Two of these connect a micro servo's horn to its control cables, so 200,000 are needed a year. Measured from the pivot's axis, the horn's arm is 1.3 mm thick, reaches 5.7 mm outward and widens inward to a hub of 3.2 mm radius, centred 10.5 mm away. The pivot is a 1.5 mm brass pin that must stay put in this part and turn in the horn.

At the other end a brass cable coupler with an M2 thread screws in, adjustable by 2 mm and locked by a 1.6 mm thick nut. The design pull is 12.6 N, and the link must swing to within 35 degrees of the line to the hub. Below the arm's mid-plane, the servo's bearing collar is 3.35 mm away. The model may be stored damp.

A fork puts the pin in double shear and keeps the pull in the plane of the arm. Its slot is 1.5 mm wide, 0.1 mm clear of the arm on each side, and ends 8.4 mm behind the pin's axis, which lets the link close to 33 degrees before the slot's end touches the horn.

Nylon is tough enough to take a pressed pin without cracking. The holes are 1.44 mm, 0.06 mm under the pin. At 12.6 N the prongs carry less than 3 MPa beside them. The fork is 4.7 mm high, so it passes 1 mm above the collar, and its edges are well rounded.

Behind the fork a 3.6 mm barrel leaves 0.8 mm round the M2 thread. It has 4 mm of full thread, two diameters, and 2.6 mm still holds when the coupler is backed out by 2 mm. Its flat end takes the nut. The part is moulded with slides for pin holes and bore, and the thread is tapped afterwards, which avoids an unscrewing mould.

The model, in OpenSCAD:

```openscad
// Clevis. The pin's axis is Z; the barrel runs along +X.

$fn = 96;
eps = 0.01;

// chamfers
LEAD_IN = 0.3;
FINE_LEAD_IN = 0.1;
SEAT_PLAY = 0.05;
FORK_NOSE = 2.6;
FORK_SHOULDER = 9.6;
FORK_END = 11.1;
FORK_WIDTH = 3.6;
FORK_HEIGHT = 4.7;
FORK_R = 1.4;
SLOT_WIDTH = 1.5;
SLOT_END = 8.4;
BARREL_D = 3.6;
BARREL_END = 12.4;
THREAD_D = 2;
THREAD_START = 6.8;
LINK_PIN_D = 1.5;
LINK_PIN_GRIP = 0.06;

bore = THREAD_D;

shoulder_r = norm([FORK_WIDTH / 2 - FORK_R, FORK_HEIGHT / 2 - FORK_R]) + FORK_R + FINE_LEAD_IN;

// The lead-in of a hole that starts at the origin and runs down along Z.
module mouth(d, lead = LEAD_IN) {
    translate([0, 0, -lead])
        cylinder(h = lead + eps, r1 = d / 2, r2 = d / 2 + lead + eps);
}

// An upright disc as wide and high as the fork, with rounded rims
module fork_end() {
    rotate_extrude()
        intersection() {
            offset(r = FORK_R) offset(delta = -FORK_R)
                square([FORK_WIDTH, FORK_HEIGHT], center = true);
            translate([0, -FORK_HEIGHT])
                square([FORK_WIDTH, 2 * FORK_HEIGHT]);
        }
}

module fork_blank() {
    hull()
        for (x = [FORK_WIDTH / 2 - FORK_NOSE, BARREL_END + FORK_NOSE - FORK_WIDTH / 2])
            translate([x, 0, 0]) fork_end();
}

// The prongs' backs roll down into the barrel
module roll_cutter() {
    start = [FORK_SHOULDER, shoulder_r];
    end = [FORK_END, BARREL_D / 2 - SEAT_PLAY];
    inward = [-0.1, -1] / norm([-0.1, -1]); // square to the arc's first tangent, (1, -0.1)
    chord = end - start;
    roll_r = (chord * chord) / (2 * (chord * inward));
    centre = start + roll_r * inward;
    a0 = atan2(start[1] - centre[1], start[0] - centre[0]);
    a1 = atan2(end[1] - centre[1], end[0] - centre[0]);
    steps = 32;

    rotate([0, 90, 0])
        rotate_extrude()
            polygon(concat(
                [for (i = [0 : steps])
                    let (a = a0 + (a1 - a0) * i / steps)
                    [centre[1] + roll_r * sin(a), centre[0] + roll_r * cos(a)]],
                [[0, FORK_END], [0, 2 * BARREL_END],
                 [FORK_HEIGHT, 2 * BARREL_END], [FORK_HEIGHT, FORK_SHOULDER]]
            ));
}

module slot_cutter() {
    wide = SLOT_WIDTH / 2 + LEAD_IN;
    narrow = wide - 2 * LEAD_IN / tan(60);

    cube([2 * BARREL_END, 2 * FORK_WIDTH, SLOT_WIDTH], center = true);
    // lead-in of the slot
    translate([-FORK_NOSE, 0, 0])
        rotate([90, 0, 0])
            linear_extrude(height = 2 * FORK_WIDTH, center = true)
                polygon([[-LEAD_IN, -wide], [LEAD_IN, -narrow],
                         [LEAD_IN, narrow], [-LEAD_IN, wide]]);
}

module clevis() {
    difference() {
        union() {
            difference() {
                fork_blank();
                roll_cutter();
                slot_cutter();
            }
            translate([SLOT_END, 0, 0])
                rotate([0, 90, 0])
                    cylinder(h = BARREL_END - SLOT_END, d = BARREL_D);
        }
        cylinder(h = FORK_HEIGHT + 2 * eps, d = LINK_PIN_D - LINK_PIN_GRIP, center = true);
        translate([0, 0, FORK_HEIGHT / 2])
            mouth(LINK_PIN_D - LINK_PIN_GRIP, FINE_LEAD_IN);
        translate([THREAD_START, 0, 0])
            rotate([0, 90, 0])
                cylinder(h = BARREL_END - THREAD_START + eps, d = bore);
    }
}

clevis();
```
